- Grips the rope in a rope ascender: it slides one way and locks the other.
- Datum: axle; x right, y up.
- Turns on an 8.8 mm sleeve between walls 14.8 mm apart, whose inside corners (R6) start 3.5 mm from the axle. Opens 87° counterclockwise.
- Rope of 8 to 13 mm lies in a 15 mm round channel, its bottom at x = -47.5.
- Load: 2.9 kN along the rope, 5.3 kN across it.
- Closing spring: coil 12.5 mm across and 6.5 mm long, round the sleeve. One leg pushes on the cam 6.9 mm from the axle, toward 175°.
- A 4 mm catch swings 24° on a 3 mm rivet at (-28, -24), with 8 mm under its head. Its stop is a flat 4 mm above the rivet, rising 10° to the right.
- The catch's spring, 5.4 by 13.5 mm, lies 6.3 mm below the rivet and rises 10° to the left.
- Mud, ice, salt. 30,000 a year.

Every rope should be met at the same angle, steep enough not to crush it. An arc of 51.5 mm radius, centred at (6.5, -25.5), does this: the teeth meet 8 mm rope at 30° and 13 mm rope at 28°.

Ten rows of conical teeth slant downward, to skim one way and bite the other. Two slots shed mud, and the face is hollowed by 0.8 mm to centre the rope.

All this would be slow to mill, so I cast it in 420 stainless, ream the two bores and harden it against wear. The body is 11 mm thick, sunk to a 3 mm web with a window to save mass.

A 7 mm fork in the hub takes the coil and leaves two cheeks on the sleeve. Bosses 13.6 mm long centre the cam clear of the walls' round corners. A thicker block below holds the catch's slot and the spring's pocket. Fork, slot and pocket open the same way, so one slide forms them.

CAD program (CadQuery, mm):

```python
"""Cam."""

from math import cos, radians, sin, tan
import cadquery as cq


def polar(length, angle):
    return cq.Vector(length * cos(radians(angle)), length * sin(radians(angle)))


CHANNEL_W = 15  # inside; the walls beside the hub are as far apart until riveting draws them onto the sleeve
CAM_T, WEB_T, BLOCK_T, CAM_EDGE = 11, 3, 8, 0.5
HUB_R, BORE_D = 6.5, 9
BOSS_D, SIDE_PLAY = 11.5, 0.7  # bosses centre the cam between the walls, clear of their round corners
TOP_ANGLE, LOW_ANGLE, LOW_R = 185, 213.5, 4  # the straight edges, and the low one's corner with the face
FACE_C, FACE_R, FACE_RIM = cq.Vector(6.5, -25.5), 51.5, 5.5  # the rim behind the teeth
HOLLOW, HOLLOW_R = 0.8, 13  # the face is hollow across, to centre the rope
TOOTH_H, TOOTH_L, TOOTH_TIP, TOOTH_CONE, TOOTH_ANGLE = 1.75, 4.2, 0.2, 20, 183
TOOTH_ROWS, TOOTH_Z = range(150, 187, 4), 3  # rows inside the channel
MUD_ROWS, MUD_W, MUD_T = (158, 166), 3.4, 2.4  # slots that shed mud
RECESS = [(-8, 4, 2.5), (-55, 0, 0), (-55, -42.5, 0), (-11, -13, 1.5)]
WINDOW = [(-11.5, 1, 13), (-55, -3.5, 0), (-55, -25, 0), (-13, -25, 0)]
WINDOW_R = 6  # its upper corner at the rim
BLOCK = [(-14, -16.5, 0), (-25, -15, 1), (-29.5, -18, 1), (-43, -19.5, 0), (-43, -34, 0)]  # runs into that rim
FORK_W = 7  # a little wide, and filled by a large coil that takes no set
FORK_FLOOR, FORK_ANGLE, CORE_L = 6.9, 175, 70  # the fork's floor
PIVOT, PIVOT_D, PIVOT_BOSS, PIVOT_SEAT = cq.Vector(-28, -24), 3, 4, 2.6
COIL_FITTED = 13.5
COIL_ANGLE, COIL_ARM, HEEL = 170, 6.3, 2.2
POCKET_D, POCKET_WALL = 6, 1.3  # the pocket's bore and wall
SEAT = polar(COIL_ARM, COIL_ANGLE + 90) - polar(HEEL, COIL_ANGLE)
POCKET = cq.Plane(PIVOT + SEAT + polar(COIL_FITTED, COIL_ANGLE), normal=-polar(1, COIL_ANGLE))
CATCH_T = 4
CATCH_PLAY = 0.3
STOP_FLOOR = 4
STOP_ANGLE = 10
SLOT_END = 9


def outline(corners):
    """The face inside a list of corners."""
    points, ends = [cq.Vector(*c[:2]) for c in corners], []
    for i, (point, corner) in enumerate(zip(points, corners)):
        back, ahead = (points[i - 1] - point).normalized(), (points[(i + 1) % len(points)] - point).normalized()
        reach = corner[2] / tan(back.getAngle(ahead) / 2)
        ends.append((point + back * reach, point + ahead * reach))
    profile = cq.Workplane("XY").moveTo(ends[-1][1].x, ends[-1][1].y)
    for (start, end), corner in zip(ends, corners):
        profile = profile.lineTo(start.x, start.y)
        if corner[2]:
            profile = profile.tangentArcPoint((end.x, end.y), relative=False)
    return profile.close()


def cam_hollows():
    """The fork for the cam spring, the slot for the catch and the pocket for its spring; all open the same way."""
    out = -polar(CORE_L, COIL_ANGLE)
    fork = [polar(FORK_FLOOR, FORK_ANGLE) + polar(along, FORK_ANGLE + 90) for along in (-10, 18)]
    slot = [PIVOT + polar(STOP_FLOOR, STOP_ANGLE + 90) + polar(along, STOP_ANGLE) for along in (20, -SLOT_END)]
    slot.append(PIVOT + SEAT + polar(HEEL + SLOT_END, COIL_ANGLE))
    hollows = cq.Workplane("XY")
    for floor, width in ((fork, FORK_W), (slot, CATCH_T + 2 * CATCH_PLAY)):
        corners = [(p.x, p.y) for p in floor + [floor[-1] + out, floor[0] + out]]
        core = cq.Workplane("XY").polyline(corners).close().extrude(width / 2, both=True)
        hollows = hollows.union(core.faces("|Z").edges().fillet(CAM_EDGE))
    return hollows.union(cq.Workplane(POCKET).circle(POCKET_D / 2).extrude(CORE_L))


def mud_slots():
    section = cq.Sketch().rect(MUD_T, MUD_W).vertices().fillet(MUD_T / 3)
    slots = cq.Workplane("XY")
    for row in MUD_ROWS:
        plane = cq.Plane(FACE_C + polar(FACE_R - FACE_RIM / 2, row - 1), (0, 0, 1), polar(1, COIL_ANGLE))
        slots = slots.union(cq.Workplane(plane).placeSketch(section).extrude(FACE_RIM - 1, both=True))
    return slots


def cam_recesses():
    """What is sunk into the cam from both sides: it leaves the rims, the web, the catch's block and the pocket's wall."""
    floor = (
        outline(RECESS).extrude(CAM_T)
        .intersect(cq.Workplane("XY", origin=FACE_C).circle(FACE_R - FACE_RIM).extrude(2 * CAM_T, both=True))
    )
    floor = floor.edges("|Z").sort(lambda e: e.Center().x)[:2].fillet(3 * CAM_EDGE)
    window = (
        floor.intersect(outline(WINDOW).extrude(CAM_T))
        .edges("|Z").edges(cq.selectors.NearestToPointSelector((-FACE_R, FACE_R, CAM_T / 2)))
        .fillet(WINDOW_R)
    )
    return (
        floor.translate((0, 0, WEB_T / 2))
        .faces("<Z").edges().fillet(2 * CAM_EDGE)
        .union(window)
        .cut(outline(BLOCK).extrude(BLOCK_T / 2))
        .cut(
            cq.Workplane(POCKET).workplane(offset=-2 * POCKET_WALL)
            .circle(POCKET_D / 2 + POCKET_WALL).extrude(COIL_FITTED - HEEL)
        )
        .union(cq.Workplane("XY", origin=PIVOT + cq.Vector(0, 0, BLOCK_T / 2)).circle(PIVOT_SEAT).extrude(CAM_T))
        .mirror("XY", union=True)
    )


def cam_casting():
    rooms = [cam_recesses(), cam_hollows(), mud_slots()]
    top, low = polar(HUB_R, TOP_ANGLE - 90), polar(HUB_R, LOW_ANGLE + 90)
    top_end, low_end = top + polar(CORE_L, TOP_ANGLE), low + polar(CORE_L, LOW_ANGLE)
    cam = (
        cq.Workplane("XY")
        .moveTo(top.x, top.y)
        .lineTo(top_end.x, top_end.y)
        .lineTo(low_end.x, low_end.y)
        .lineTo(low.x, low.y)
        .threePointArc((HUB_R, 0), (top.x, top.y))
        .close()
        .extrude(CAM_T / 2, both=True)
        .intersect(cq.Workplane("XY", origin=FACE_C).circle(FACE_R).extrude(CAM_T, both=True))
        .edges("|Z").edges("<X").fillet(LOW_R)
        .union(cq.Workplane("XY", origin=PIVOT).circle(PIVOT_BOSS).extrude(CAM_T / 2, both=True))
        .faces("|Z").edges().fillet(CAM_EDGE)
        .cut(cq.Workplane(obj=cq.Solid.makeTorus(FACE_R - HOLLOW + HOLLOW_R, HOLLOW_R, FACE_C)))
        .union(cq.Workplane("XY").circle(BOSS_D / 2).extrude(CHANNEL_W / 2 - SIDE_PLAY, both=True))
        .faces("<Z or >Z").edges().chamfer(CAM_EDGE)
    )
    teeth = [
        cq.Solid.makeCone(
            TOOTH_TIP, TOOTH_TIP + TOOTH_L * tan(radians(TOOTH_CONE)), TOOTH_L,
            FACE_C + polar(FACE_R + TOOTH_H, row) + cq.Vector(0, 0, z), -polar(1, TOOTH_ANGLE),
        )
        for row in TOOTH_ROWS for z in (-TOOTH_Z, 0, TOOTH_Z) if z or row not in MUD_ROWS
    ]
    cam = cam.union(cq.Workplane("XY").newObject(teeth))
    for room in rooms:
        cam = cam.cut(room)
    return cam


casting = cam_casting()
cam = (
    casting
    .cut(cq.Workplane("XY").circle(BORE_D / 2).extrude(CHANNEL_W, both=True))
    .cut(cq.Workplane("XY", origin=PIVOT).circle(PIVOT_D / 2).extrude(CHANNEL_W, both=True))
)

result = cam
```
